- The passive thumb of a toy right hand that lies palm down on a table. It should look jointed, like the hand's fingers.
- It sits on an upright post on the base's right side. Right and left are as seen by someone who faces the fingertips; ahead is the way the fingers point. Datum: the post's axis and the table.
- Post: 6.5 mm across at the table, 6.3 near its top, 10.5 high, with a 0.4 bevel round its top.
- A lug 7 wide and 5.5 high joins the post to the base, whose side face is 6.2 to the left.
- Motion: a few degrees each way about the post, by hand.
- It must stay on when the toy is turned over, and pull off by hand.
- Room: 35 to the right, 65 ahead, 20 behind and 18 high.
- Load: its own weight and a child's push.
- 100,000 a year, for indoor use.

A solid thumb this thick would sink and cool slowly, so it is an ABS shell, hollow from below, with walls of about 1.6 mm at the foot. Three bevelled bones and two higher knuckles give it the jointed look. The knuckles come down to 0.1 mm above the table, so the table takes a push from above.

The socket hangs from the roof and begins at 5.9 mm, just over the lug. That leaves 4.6 mm of post, of which 3.9 is gripped: the socket's lead-in takes 0.3 and the post's bevel 0.4. It is loose all round except for three crush ribs, which bite by less than 0.1 mm. They hold a few grams upside down, yet give way to a hand, and forgive the moulding's tolerance better than a full ring would.

An 8 mm notch passes the 7 mm lug and leaves play for the swing. The mould parts 1.5 mm above the table, where the lower bevel begins, and opens straight up and down.

CAD program (CadQuery, mm):

```python
"""Thumb. The table is z = 0 and the post's axis stands at x = 51, y = 26.5; x runs away from the base, and the thumb points toward -y."""

from math import radians, tan
import cadquery as cq

WALL = 1.5
RIB = 1.2
DRAFT = 1
FINE_DRAFT = 0.6  # ribs and bores
CRUSH, CRUSH_W = 0.09, 0.55  # how far the crush ribs go under the post's nominal 6.4 across (they bite 0.07, as the post tapers), and their width
CUP_D = 7.2
BASE_RIGHT = 44.8
THUMB_POST, THUMB_POST_D, THUMB_POST_H, LUG_W, LUG_H = (51, 26.5), 6.4, 10.5, 7, 5.5
TRACK = 8.4
DRUM_W = 4 * TRACK
# Three points together in an outline are an arc, whose circle trims the corners beyond it
THUMB_BONES = (
    ((45.5, 40.3), (45.5, 21), (55.5, 13.2), (63, 28.3)),
    ((54.8, 12), (61, -7), (77, -2.3), (68.4, 21.5)),
    ((50, -9), (51.2, -25.9), (70, -30.3), (77.4, -9), ((61.8, -9), (61.3, -22), (65.3, -29.2))),
)
THUMB_KNUCKLES = (
    ((51, 12.4), (54.6, 9), (69.6, 19.1), (70.3, 24.2), (67.6, 29.3), (61.4, 32.2)),
    ((58.8, -6), (59.5, -10.8), (76.8, -13), (81, -6.8), (78.6, -0.3)),
)
# The room is made of overlapping convex outlines, so that its inward corners stay sharp under draft
THUMB_ROOM = (
    ((47.1, 37.2), (47.1, 21.9), (60.9, 10.95), (66.8, 20.5), (61.5, 27.3)),
    ((53.3, 24.7), (65.3, -15.7), (75, -10.5), (75, -2.3), (66.8, 20.5), (61.5, 27.3)),
    ((61.3, -0.2), (64.3, -16.4), (72, -16.4), (72, -0.2)),
    ((55.4, -2.3), (55.4, -25.3), (68.9, -28.3), (75, -10.5), (75, -2.3), ((63.3, -11), (63.2, -22), (66.2, -27.7))),
)
THUMB_BONE_Z, THUMB_KNUCKLE_Z, THUMB_PARTING, BONE_BEVEL, THUMB_KNUCKLE_BEVEL = (0.8, 12.1), (0.1, 14.3), 1.5, 1.5, 2


def tapered(plan, start, end, angle=DRAFT, bevel=0, inset=0):
    """The outline drawn along z: true to size at start, leaning in toward end, whose upper edge may be bevelled."""
    corners = [p for p in plan if len(p) == 2]
    bows = [p for p in plan if len(p) == 3]
    sketch = cq.Workplane("XY").workplane(offset=start).polyline(corners).close()
    if inset:
        sketch = sketch.offset2D(-inset, "intersection")
    body = sketch.extrude(end - start, taper=angle)
    for bow in bows:
        arc = cq.Edge.makeThreePointArc(*(cq.Vector(x, y, 0) for x, y in bow))
        centre, radius, height = arc.arcCenter(), arc.radius(), abs(end - start)
        narrow = radius - height * tan(radians(angle))
        low, high = (radius, narrow) if end > start else (narrow, radius)
        cone = cq.Solid.makeCone(low, high, height, cq.Vector(centre.x, centre.y, min(start, end)))
        body = body.intersect(cq.Workplane(obj=cone))
    if bevel:
        body = body.faces(">Z").edges().chamfer(bevel)
    return body


def boss(at, d, tip, root):
    """A boss that is d across at its tip and widens toward its root."""
    height = root - tip
    cone = cq.Solid.makeCone(d / 2, d / 2 + height * tan(radians(FINE_DRAFT)), height, cq.Vector(*at, tip))
    return cq.Workplane(obj=cone)


def pin(d, start, end, mouth):
    """A core pin on the z axis: d across at start, narrowing toward end. mouth gives the hole a lead-in."""
    def radius(z):
        return d / 2 - (z - start) * tan(radians(FINE_DRAFT))

    return (
        cq.Workplane("XZ")
        .polyline([
            (0, start),
            (d / 2 + mouth, start),
            (radius(start + mouth), start + mouth),
            (radius(end), end),
            (0, end),
        ])
        .close()
        .revolve(360, (0, 0, 0), (0, 1, 0))
    )


def ribbed(loose, tight):
    """The room for a hand's push fit: loose all round, but for three crush ribs that reach in as far as tight"""
    rib = cq.Workplane("XY").box(CUP_D, CRUSH_W, 2 * DRUM_W, centered=(False, True, True))
    for angle in (30, 150, 270):
        loose = loose.cut(rib.rotate((0, 0, 0), (0, 0, 1), angle))
    return loose.union(tight)


def thumb_notch():
    x0, x1 = BASE_RIGHT - 1, THUMB_POST[0]
    y0, y1 = THUMB_POST[1] - (LUG_W + 1) / 2, THUMB_POST[1] + (LUG_W + 1) / 2
    return tapered(((x0, y0), (x1, y0), (x1, y1), (x0, y1)), 0, LUG_H + 0.4)


thumb = cq.Workplane("XY")
for plans, (low, top), bevel in ((THUMB_BONES, THUMB_BONE_Z, BONE_BEVEL), (THUMB_KNUCKLES, THUMB_KNUCKLE_Z, THUMB_KNUCKLE_BEVEL)):
    for plan in plans:
        thumb = thumb.union(tapered(plan, THUMB_PARTING, top, bevel=bevel))
        thumb = thumb.union(tapered(plan, THUMB_PARTING, low, 35))
for plan in THUMB_ROOM:
    thumb = thumb.cut(tapered(plan, 0, THUMB_POST_H))
for plan in THUMB_KNUCKLES:
    thumb = thumb.cut(tapered(plan, 0, THUMB_KNUCKLE_Z[1] - WALL - 0.2, bevel=THUMB_KNUCKLE_BEVEL / 2, inset=WALL + 0.1))
thumb = thumb.union(boss(THUMB_POST, THUMB_POST_D + 2 * RIB, LUG_H + 0.4, THUMB_POST_H + 0.1))
thumb = thumb.cut(thumb_notch())
sockets = [pin(THUMB_POST_D + fit, LUG_H + 0.4, THUMB_POST_H, mouth=0.3) for fit in (0.2, -CRUSH)]
thumb = thumb.cut(ribbed(*sockets).translate((*THUMB_POST, 0)))

result = thumb
```
